- The fixed bridge that guides an engraving mill's carriage.
- Datum: the ball screw's axis, in the middle of the machine.
- Two 15 mm profile rails, 456 long, centred on x -21.5, at 47 mm above and below the axis, M4 at 60 pitch. Their seat lies 2 mm in front of the axis.
- Screw bracket and end support, 58 mm wide, stand 30 mm behind the axis, from x -242 to 207, on M5 screws at x -200 and -220 (±22.5) and 201.5 (±23).
- Two uprights at x ±186 meet its back, 50 mm behind the axis, with M8 bolts at ±46, and its underside at -66.
- Two limit sensors stand on the same face as the screw bracket, on M3 screws at x -175.5 and 181.5, 8 mm above the axis.
- A hose clip hangs on the back, on an M5 screw at x -10, 54 mm above the axis.
- Sensor leads and a grease gun must pass through from behind.
- Covers and a cable chain fix to ends and edges, M4.
- Bending under 100 N at the middle, in any direction: a few micrometres.
- Stalled drive: 2,150 N along the beam.
- 120 yearly, in dust.

Stiffness and straight rail seats decide this piece. It is milled from 6061-T6 plate, 457 x 132 x 55 mm, about 6 kg.

A channel 60 mm high lets the screw lie between the rails, close to the load. Behind it 20 mm of metal remains, and the two rail flanges are 52 mm deep. Front to back, the weaker direction, they give 1.1 x 10⁶ mm⁴, so 100 N at the middle of the 372 mm span bends it 0.0014 mm.

Channel and rail seats are cut in one set-up, which keeps rails and screw parallel front to back. Up and down, the clearance holes of bracket and end support leave the screw 0.25 mm each way, so it is set parallel to the lower rail before their screws are tightened. The lower rail lies against a 3 mm kerb. The upper has 0.5 mm of room and is set parallel to it.

Two 12 mm holes go through the back: one for sensor leads, one for the grease gun. The uprights' M8 threads are 18 mm deep. Ends and edges are tapped in a jig for covers and cable chain, and the beam is anodised.

The model, in CadQuery:

```python
"""Beam."""

import cadquery as cq

AXIS_H = 30
BRACKET_SCREWS = [(x, y) for x in (-16, -36) for y in (-22.5, 22.5)]
SUPPORT_T = 11
SUPPORT_SCREWS = 23
HOUSING_L = 32
RAIL_15 = dict(w=15, pitch=60, top=28)
TRIP = 2.5
SENSOR_ASIDE = 16  # each sensing face lies beside the nut's flange and grease nipple, and sees only the housing
BASE_W = 414
KERB = 3
X_TRAVEL = 330
BEAM_XS, BEAM_H, BEAM_BACK, CHANNEL = (-250, 207), 132, 50, 60
X_SEAT = RAIL_15["top"] - AXIS_H  # the rails' seat, from the axis
X_RAIL_Z = 47
X_RAIL_L = 456
X_THREAD = 380
X_SHOULDER = -184
X_NUT = 19
X_SENSORS, BEAM_WAY = (X_NUT - HOUSING_L - X_TRAVEL / 2 + TRIP, X_NUT + X_TRAVEL / 2 - TRIP), (0, -23, 12)
UPRIGHT_T = 42
UPRIGHT_X = (BASE_W - UPRIGHT_T) / 2
BEAM_BOLTS = (-46, 46)
COVER_SCREWS = (16, 48)
MOTOR_COVER_SCREWS = [(-240, 32), (-220, 32)]
GREASE_WAY = (100, 0, 12)  # through the beam to the X nut's nipple, from the rear hatch; the blocks' nipples lie open above and below
CLIP_AT = (-10, 54)
CHAIN_Y = 22
CHAIN_START = -200
THREADS = {3: 0.5, 4: 0.7, 5: 0.8, 8: 1.25}  # pitches
# the sketch plane for each face, and the sign of its normal that leads into the beam
WAYS = {"+x": ("YZ", -1), "-x": ("YZ", 1), "+y": ("XZ", 1), "-y": ("XZ", -1), "+z": ("XY", -1), "-z": ("XY", 1)}


def pm(half, middle=0):
    return (middle - half, middle + half)


def grid(us, vs):
    return [(u, v) for u in us for v in vs]


def shifted(points, du, dv):
    return [(u + du, v + dv) for u, v in points]


def block(xs, ys, zs):
    size = [span[1] - span[0] for span in (xs, ys, zs)]
    return cq.Workplane("XY", origin=(xs[0], ys[0], zs[0])).box(*size, centered=False)


def drill(body, way, level, points, d, depth):
    """Holes in the face that looks along way, at that level; each point gives the other two of x, y, z."""
    plane, inward = WAYS[way]
    origin = tuple(level if axis == way[1] else 0 for axis in "xyz")
    holes = cq.Workplane(plane, origin=origin).pushPoints(points).circle(d / 2).extrude(inward * depth)
    return body.cut(holes)


def tap(body, way, level, points, m, depth):
    """Blind threads; the core hole runs three pitches deeper."""
    body = drill(body, way, level, points, m, depth)
    return drill(body, way, level, points, m - THREADS[m], depth + 3 * THREADS[m])


def rail_holes(rail, length, middle=0):
    count = int((length - 12) // rail["pitch"]) + 1
    return [middle + (k - (count - 1) / 2) * rail["pitch"] for k in range(count)]


X_RAIL_X = sum(BEAM_XS) / 2
X_RAIL_HOLES = grid(rail_holes(RAIL_15, X_RAIL_L, X_RAIL_X), pm(X_RAIL_Z))
X_SEAT_ZS = (-X_RAIL_Z - RAIL_15["w"] / 2, X_RAIL_Z + RAIL_15["w"] / 2 + 0.5)  # the first rail lies against its kerb
SENSOR_HOLE = 8 - SENSOR_ASIDE  # across the axis; the screw lies 8 from the sensing face

beam = (
    block(BEAM_XS, (X_SEAT - KERB, BEAM_BACK), pm(BEAM_H / 2))
    .cut(block(BEAM_XS, (X_SEAT - KERB, X_SEAT), X_SEAT_ZS))
    .cut(block(BEAM_XS, (X_SEAT, AXIS_H), pm(CHANNEL / 2)))
)
beam = tap(beam, "-y", X_SEAT, X_RAIL_HOLES, 4, 12)
beam = tap(beam, "-y", AXIS_H, shifted(BRACKET_SCREWS, X_SHOULDER, 0) + grid([X_SHOULDER + X_THREAD + SUPPORT_T / 2], pm(SUPPORT_SCREWS)), 5, 12)
beam = tap(beam, "-y", AXIS_H, grid(X_SENSORS, [-SENSOR_HOLE]), 3, 8)
beam = drill(beam, "-y", AXIS_H, [BEAM_WAY[:2]], BEAM_WAY[2], BEAM_BACK - AXIS_H)
beam = drill(beam, "-y", AXIS_H, [GREASE_WAY[:2]], GREASE_WAY[2], BEAM_BACK - AXIS_H)
beam = tap(beam, "+y", BEAM_BACK, grid(pm(UPRIGHT_X), BEAM_BOLTS), 8, 18)
beam = tap(beam, "+y", BEAM_BACK, [CLIP_AT], 5, 11)
beam = tap(beam, "-z", -BEAM_H / 2, MOTOR_COVER_SCREWS, 4, 8)
beam = tap(beam, "+z", BEAM_H / 2, MOTOR_COVER_SCREWS + grid((CHAIN_START + 6, CHAIN_START + 18), [CHAIN_Y]), 4, 8)
for way, x in zip(("-x", "+x"), BEAM_XS):
    beam = tap(beam, way, x, grid([COVER_SCREWS[0]], pm(COVER_SCREWS[1])), 4, 8)

result = beam
```
